After winding, each slot of a servo motor's stator holds two coils of different phases, with a lane 3 mm wide between them where the needle ran. One part per slot has to keep the wires from slipping out toward the rotor, which turns 0.8 mm from the teeth, and keep the two phases apart (220 V drive).

Positions, as radii from the motor's axis:
- The slot's insulating liner has two lips whose outer faces are at 41.5 mm, with a gap of 3.4 mm between them. Inside, the liner is 10.8 mm wide there, and its floor is at 54 mm.
- The coils begin at 42 mm.
- The stack is 114 mm long, and the coils turn round its ends.

It has to go in endways once the coils are there. Varnish follows, and the iron runs at about 110 °C. Yearly: 144,000, twelve per motor.

Two jobs in one slot suggest a T. It is extruded in polyester and cut to length, so closing the slot and parting the phases takes one push.

The head is 10.2 mm wide and 0.5 thick, which fills the space between the lips at 41.5 mm and the coils at 42. It laps each lip by 3.4 mm, so no wire finds the gap, and has 0.3 mm of play on each side for sliding in.

The stem is 1 mm thick in the 3 mm lane, so it passes even where a wire bulges. It reaches to radius 53.9, 0.1 short of the liner's floor, and so parts the coils over their full depth. Its root and tip are rounded.

At 128 mm the wedge stands 7 mm out of the stack at each end. The stem therefore keeps the phases apart where the coils start to turn, too.

CAD program (build123d, mm):

```python
"""Slot wedge. A T, pushed down the needle's lane: its head laps the liner's lips by 3.4, and its stem parts the two phases out to the end turns."""

import math
from build123d import *

SLOT_SHOULDER = 41
SLOT_FLOOR = 54.5
SHEET, SHEETS = 0.5, 228  # of stator and rotor alike; a stack is counted to its length, within half a sheet
STACK_L = SHEET * SHEETS
LINER_T = 0.5
WEDGE_T, WEDGE_W, WEDGE_OVER, BARRIER_T = 0.5, 10.2, 7, 1


def two_ways(side):
    """The corners of an outline that is symmetric about x, from those of one side."""
    return [*side, *[(x, -y, *rest) for x, y, *rest in side[::-1]]]


def rounded_corner(before, corner, after):
    """Where the outline enters, passes and leaves a corner (x, y, radius); a sharp corner (x, y) is one point."""
    point = Vector(corner[:2])
    if len(corner) == 2:
        return [point]
    back, ahead = (Vector(before[:2]) - point).normalized(), (Vector(after[:2]) - point).normalized()
    half = math.radians(back.get_angle(ahead)) / 2
    tangent, bulge = corner[2] / math.tan(half), corner[2] / math.sin(half) - corner[2]
    return [point + back * tangent, point + (back + ahead).normalized() * bulge, point + ahead * tangent]


def outline(points):
    """A face through (x, y) corners; a third number is the radius of that corner."""
    corners = [rounded_corner(points[k - 1], p, points[(k + 1) % len(points)]) for k, p in enumerate(points)]
    edges = []
    for last, corner in zip(corners[-1:] + corners, corners):
        edges.append(Edge.make_line(last[-1], corner[0]))
        if len(corner) == 3:
            edges.append(Edge.make_three_point_arc(*corner))
    face = Face(Wire(edges))
    return face if face.normal_at().Z > 0 else -face


WEDGE_L = STACK_L + 2 * WEDGE_OVER
WEDGE_FROM = SLOT_SHOULDER + LINER_T
COIL_FROM = WEDGE_FROM + WEDGE_T

tip = SLOT_FLOOR - LINER_T - 0.1
with BuildPart() as wedge:
    extrude(outline(two_ways([(WEDGE_FROM, WEDGE_W / 2), (COIL_FROM, WEDGE_W / 2), (COIL_FROM, BARRIER_T / 2, 0.5),
                              (tip, BARRIER_T / 2, 0.4)])), WEDGE_L / 2, both=True)

result = wedge.part
```
